Under a floating data capsule hangs a weight that keeps its aerials upright, and the same weight is the point by which the capsule is held down on the seabed. This part joins weight and capsule. Heights are from its lower end.

- Above: a 6 mm plate of 316 stainless, at least 115 mm across, with its underside at 538 mm. It is joined for good, and has a 20 mm vent in its middle.
- Below: the weight, a 316 cylinder of 80.4 mm diameter and 80 mm height, with an 8 mm bore along its axis, which opens at the lower end into a pocket of 22.5 × 13 mm, 21.3 mm deep, so that the bolt doesn't stop it. It is to be housed and shielded, flush with the lower end, and must come out for service. An M8 bolt crosses it at 12 mm.
- Load: up to 1,000 N pulls the weight downward.
- Sea water to 6,000 m for five years; it must flood freely.

One is needed for each capsule, four a year.

A tube houses the weight and carries its pull in one piece. It is 316, like the plate and the weight, so no pair of different metals sits in the sea and the top can be welded directly.

An 85 × 2 mm tube has an 81 mm bore, which gives the weight 0.6 mm of play to slide in. It is sawn square to 538 mm and needs no coping, since its upper end meets a flat plate. Water enters through and round the weight, and air leaves by the plate's vent.

One 9 mm hole, 12 mm up, goes straight through for the M8 bolt. Below it 7.5 mm of wall remain. To tear out, the bolt would have to shear four strips of 7.5 × 2 mm: 1,000/60 is 17 MPa. The thin wall is therefore ample, and keeps the capsule light.

The model, in CadQuery:

```python
"""Stem."""

import cadquery as cq

PLATE_T = 6
M8_HOLE = 9
LARGE_HAT = (222, 148, 236, 16, 12, 4)
COLLAR_Z = 1470
COLLAR_T = 50
CAPSULE_Z = COLLAR_Z + COLLAR_T + LARGE_HAT[5]
STEM_D, STEM_WALL, STEM_END = 85, 2, 740
STEM_TOP = CAPSULE_Z - LARGE_HAT[2] - LARGE_HAT[5] - PLATE_T
KEEL_BOLT = 12


def cross_hole(d, z, length):
    """A hole of diameter d straight through the z axis."""
    return cq.Workplane("XZ", origin=(0, 0, z)).circle(d / 2).extrude(length / 2, both=True)


result = (
    cq.Workplane("XY")
    .circle(STEM_D / 2)
    .circle(STEM_D / 2 - STEM_WALL)
    .extrude(STEM_TOP - STEM_END)
    .cut(cross_hole(M8_HOLE, KEEL_BOLT, 2 * STEM_D))
)
```
